- Holds a touch display against its seal from behind a cabinet door. One clamp on each side, 600 a year.
- Datum: centre of the display on the door's outer face. X right, Y up, Z into the cabinet.
- The display is 222 × 168 mm; its back lies at Z 16. A computer box of 150 × 100 mm stands on the middle of that back.
- The door is 1.5 mm sheet with an opening of 224 × 170 mm.
- M3 screws, going through the door into the frame in front of it, sit at X 126, Y -70, 0 and 70.
- The display presses forward on a 3 mm foam seal, squeezed to 2 mm.
- Indoors, 5 to 40 °C.

The clamp has to bridge a step: the door's inner face is at 1.5 mm and the display's back at 16. A strip folded to a Z does that in one piece, with no spacers to lose. It is 1.5 mm 304, laser cut, folded, tumbled and passivated.

The foot lies on the door and has three 3.4 mm holes for the M3 screws. The toe reaches 11 mm over the display's edge and ends 25 mm before the computer box. The upright stands 2.25 mm clear of the display's side, so the clamp goes on without scraping it.

At 160 mm the clamp runs along nearly the whole 168 mm side and spreads its force over the glass. The step height sets how far the display goes in, so the seal gets its 1 mm of squeeze once the foot is tight, whatever the torque.

CAD program (CadQuery, mm):

```python
"""Display clamp. Origin as in the brief, but Z points out of the cabinet, so depths are negative."""

import cadquery as cq

CLEAR = {2: 2.4, 3: 3.4, 4: 4.5, 6: 6.6}  # clearance holes
T = 1.5
DISPLAY = (222, 168, 18)
DISPLAY_FACE = 2
CLAMP_SCREWS = [(x, y) for x in (-126, 126) for y in (-70, 0, 70)]

foot, toe, step = -1.5 * T, DISPLAY_FACE - DISPLAY[2] - T / 2, DISPLAY[0] / 2 + 3
h = T / 2  # half the sheet, either side of its middle

clamp = (
    cq.Workplane("XZ")
    .polyline(
        [
            (step + 20, foot + h),
            (step - h, foot + h),
            (step - h, toe + h),
            (step - 14, toe + h),
            (step - 14, toe - h),
            (step + h, toe - h),
            (step + h, foot - h),
            (step + 20, foot - h),
        ]
    )
    .close()
    .extrude(160 / 2, both=True)
)

# bends: outside radius 2 * T, inside radius T
for x, z, radius in [
    (step - h, foot + h, 2 * T),
    (step + h, foot - h, T),
    (step - h, toe + h, T),
    (step + h, toe - h, 2 * T),
]:
    clamp = clamp.edges(cq.selectors.NearestToPointSelector((x, 0, z))).fillet(radius)

clamp = (
    clamp.copyWorkplane(cq.Workplane("XY"))
    .pushPoints([(x, y) for x, y in CLAMP_SCREWS if x > 0])
    .hole(CLEAR[3])
)

result = clamp
```
